A spring cylinder balances a robot's arm. This is its front half, which swings on two side pivots. Distances run along the cylinder from the pivot line.

- Pivots: sealed bearings of 90 mm outside and 28 mm width, one each side, between cradle faces 408 mm apart.
- Springs: 308 mm outside with 34 mm wire, standing 488 mm ahead; and 230 mm outside with 26 mm wire, standing 476 mm ahead. Both need centring.
- Rod: 70 mm, in a guide ring of 100 mm outside; a clamp ring of 150 mm outside, with six M6 screws on a 128 mm circle, closes it, 512 mm ahead.
- Rear half: joins 72 mm behind, with a 331.9 mm spigot, 5 mm tall, and twenty M12 screws on a 372 mm circle.

The springs push forward with 17 to 61 kN at every stroke. Air must get in and out, and water must drain; the front hangs lowest. Yearly: 400.

The springs push on the front floor and the pivots hold it, so the force runs through floor and wall. I cast both in one piece in ductile iron, round one core, and machine the ends and pivots.

The bore is 320 mm, which leaves 6 mm round the outer spring. The 13 mm wall sees only 61 kN / 13,600 mm² = 4.5 MPa. Steps cast into the floor centre both springs, with 1.2 mm of play, so no loose seat is needed.

Pivot bosses reach 198 mm to each side, 6 mm short of the cradle. Their bearing seats stay blind, so the wall round the springs stays whole.

Four 9 mm vents pass through the floor, and one 9 mm drain lies at the lowest point. The vents lie on a 160 mm circle and open at the top of the raised ring inside the inner spring, 456 mm ahead. On a 216 mm circle, in the step that carries this spring, they would be 23 mm shorter, but its ground end covers 178 to 230 mm and could shut most of them. Drilled through all 56 mm to the front face, they stay open, and clear the clamp ring by 0.5 mm. The cast edge of that face stands only 0.7 mm outside them; it drops just 2 mm there, so a vent that breaks it does no harm.

The weak spot is the front corner: the sloping outside leaves about 3.5 mm beside the inner fillet. The pull alone gives 20 MPa there. Bending comes on top, so this corner needs a fatigue test.

The part in FreeCAD (millimetres):

```python
"""Balancer front housing."""

import math
import FreeCAD as App
import Part
from FreeCAD import Vector

STOCK = 3  # left on cast faces that are machined
LEAD = 0.8  # lead-in chamfer of seats
PITCH = {6: 1, 8: 1.25, 12: 1.75}
TAP_DRILL = {6: 5, 8: 6.8, 12: 10.2}
X, Y, Z = Vector(1, 0, 0), Vector(0, 1, 0), Vector(0, 0, 1)


def circle_of(count, r, z, start=0.0):
    angles = [math.radians(start + 360 * k / count) for k in range(count)]
    return [Vector(r * math.cos(a), r * math.sin(a), z) for a in angles]


def corner_arcs(corners):
    """A polygon of corners (r, w) or (r, w, radius), as arcs (start, middle, end); a sharp corner is an arc of one point."""
    spots = [Vector(corner[0], 0, corner[1]) for corner in corners]
    arcs = []
    for k, corner in enumerate(corners):
        here = spots[k]
        if len(corner) < 3:
            arcs.append((here, here, here))
            continue
        r = corner[2]
        back = (spots[k - 1] - here).normalize()
        on = (spots[(k + 1) % len(spots)] - here).normalize()
        half = back.getAngle(on) / 2
        middle = (back + on).normalize() * (r / math.sin(half) - r)
        arcs.append((here + back * (r / math.tan(half)), here + middle, here + on * (r / math.tan(half))))
    return arcs


def turned(profile, at=Vector(0, 0, 0), out=Z):
    """A profile of corners (r, w) or (r, w, radius), revolved about the axis through at along out."""
    arcs = corner_arcs(profile)
    edges = []
    for corner, (start, middle, end), after in zip(profile, arcs, arcs[1:] + arcs[:1]):
        if len(corner) > 2:
            edges.append(Part.Arc(start, middle, end).toShape())
        edges.append(Part.LineSegment(end, after[0]).toShape())
    body = Part.Face(Part.Wire(edges)).revolve(Vector(0, 0, 0), Z, 360)
    body.Placement = App.Placement(at, App.Rotation(Z, out))
    return body


def boss(at, out, root, top, r, edge=3):
    """A round cast boss with draft, r at its top."""
    return turned([(0, root), (r + (top - root) / 25, root), (r, top, edge), (0, top)], at, out)


def seat(at, out, d, height, fit=False):
    """A round face or bore, d across, cleared from its floor up to height along out. A fit has a lead-in at that height."""
    r = d / 2
    if fit:
        wall = [(r, height - LEAD), (r + LEAD + 0.2, height + 0.2), (0, height + 0.2)]
    else:
        wall = [(r, height), (0, height)]
    return turned([(0, 0), (r, 0)] + wall, at, out)


def drilled(at, out, d, depth):
    """A hole from its mouth, depth deep against out."""
    return turned([(0, -depth), (d / 2, -depth), (d / 2, 2), (0, 2)], at, out)


def tapped(at, out, d, depth):
    """A thread from its mouth, depth deep against out, drilled two pitches deeper."""
    drill, shoulder = TAP_DRILL[d] / 2, depth + 2 * PITCH[d]
    return turned([(0, -shoulder), (drill, -shoulder), (drill, -depth), (d / 2, -depth), (d / 2, 2), (0, 2)], at, out)


def thread_depth(size, length, grip):
    """The depth of thread for a screw; grip is the thickness that it clamps."""
    return math.ceil(length - grip + 1.5 * PITCH[size] + 0.5)


POT_R, POT_WALL, POT_FLANGE_R = 173, 13, 197
POT_FRONT = -512
POT_JOINT = 72
SPRING_FLOOR = -488
POT_SPIGOT = 332
GUIDE_RING_D = 100
PIVOT_BEARING, PIVOT_BOSS, PIVOT_FLOOR = (50, 90, 28), 198, 169.5  # BS2-2210-2RS; the housing has 0.5 of end play each way
LIFTING_Z, LIFTING_TOP = -194, -POT_R - 22
OUTER_SPRING = {"wire": 34, "outer": 308}
INNER_SPRING = {"wire": 26, "outer": 230}
SEAT_STEP, SEAT_TOP = 12, 32
OUTER_GUIDE, INNER_GUIDE = (spring["outer"] / 2 - spring["wire"] - 1.2 for spring in (OUTER_SPRING, INNER_SPRING))
POT_PAD = Vector(104, -158, -112)


def lifting_slot(x, r):
    low, high = LIFTING_Z - 14, LIFTING_Z + 14
    return Part.Wire([
        Part.Arc(Vector(x, r, high), Vector(x, 0, high + r), Vector(x, -r, high)).toShape(),
        Part.LineSegment(Vector(x, -r, high), Vector(x, -r, low)).toShape(),
        Part.Arc(Vector(x, -r, low), Vector(x, 0, low - r), Vector(x, r, low)).toShape(),
        Part.LineSegment(Vector(x, r, low), Vector(x, r, high)).toShape(),
    ])


def lifting_boss():
    body = Part.makeLoft([lifting_slot(LIFTING_TOP, 16), lifting_slot(8 - POT_R, 19)], True, True)
    return body.makeFillet(3, [e for e in body.Edges if e.CenterOfMass.x < LIFTING_TOP + 0.01])


def spring_seat(floor):
    """Corners (r, z) from the inside out: the inner spring's spigot and its step."""
    step, top = floor + SEAT_STEP, floor + SEAT_TOP
    return [(INNER_GUIDE - 20, floor, 3), (INNER_GUIDE - 14, top, 3), (INNER_GUIDE - 0.8, top, 4), (INNER_GUIDE, step), (OUTER_GUIDE - 0.5, step, 2), (OUTER_GUIDE, floor)]


def front_pot_skin():
    pot = turned([
        (0, POT_FRONT - STOCK),
        (84, POT_FRONT - STOCK),
        (86, POT_FRONT + 2),
        (POT_R - 22, POT_FRONT + 6, 20),
        (POT_R, POT_FRONT + 44, 30),
        (POT_R, POT_JOINT - 68, 30),
        (POT_FLANGE_R, POT_JOINT - 30, 8),
        (POT_FLANGE_R + 1, POT_JOINT + STOCK),
        (0, POT_JOINT + STOCK),
    ])
    bosses = [boss(Vector(0, 0, 0), Y * s, 150, PIVOT_BOSS + STOCK, 55) for s in (-1, 1)]
    bosses += [lifting_boss(), boss(Vector(POT_PAD.x, 0, POT_PAD.z), -Y, 110, -POT_PAD.y, 12, 2)]
    return pot.multiFuse(bosses).removeSplitter()


def front_pot_core():
    r = POT_R - POT_WALL
    return turned([
        (0, POT_FRONT - 60),
        (44, POT_FRONT - 60),
        (44, SPRING_FLOOR),
        *spring_seat(SPRING_FLOOR),
        (r - 1, SPRING_FLOOR, 4),
        (r, SPRING_FLOOR + 50),
        (r, POT_JOINT + 70),
        (0, POT_JOINT + 70),
    ])


seats = [
    seat(Z * POT_JOINT, Z, 420, 8),  # Joint face
    seat(Z * (POT_JOINT - 7), Z, POT_SPIGOT, 7, fit=True),  # Spigot seat
    seat(Z * POT_FRONT, -Z, 190, 8),  # Front face
    seat(Z * (SPRING_FLOOR + 1), -Z, GUIDE_RING_D, SPRING_FLOOR + 1 - POT_FRONT, fit=True),  # Guide ring seat
]
for s in (-1, 1):
    seats += [
        seat(Y * (s * PIVOT_BOSS), Y * s, 120, 8),  # Pivot face
        seat(Y * (s * PIVOT_FLOOR), Y * s, PIVOT_BEARING[1], PIVOT_BOSS - PIVOT_FLOOR, fit=True),  # Pivot bearing seat
        seat(Y * (s * (PIVOT_FLOOR - 1.5)), Y * s, 78, 2),  # Bearing relief
    ]

# Balancer screw threads
holes = [tapped(p, Z, 12, thread_depth(12, 35, 17)) for p in circle_of(20, 186, POT_JOINT, 9)]
# Clamp ring screw threads
holes += [tapped(p, -Z, 6, thread_depth(6, 30, 16)) for p in circle_of(6, 64, POT_FRONT)]
# Vents, through the raised ring, where no spring covers them
holes += [drilled(p, Z, 9, 30 + SEAT_TOP) for p in circle_of(4, 80, SPRING_FLOOR + SEAT_TOP, 45)]
holes += [
    drilled(Vector(POT_R, 0, SPRING_FLOOR + 22), X, 9, 20),  # Drain, at the lowest point
    tapped(POT_PAD, -Y, 8, 12),  # Bracket thread
    tapped(Vector(LIFTING_TOP, 0, LIFTING_Z), -X, 12, 20),  # Lifting thread
]

blank = front_pot_skin().cut(front_pot_core())
result = blank.cut(seats).cut(holes).removeSplitter()
Part.show(result)
```
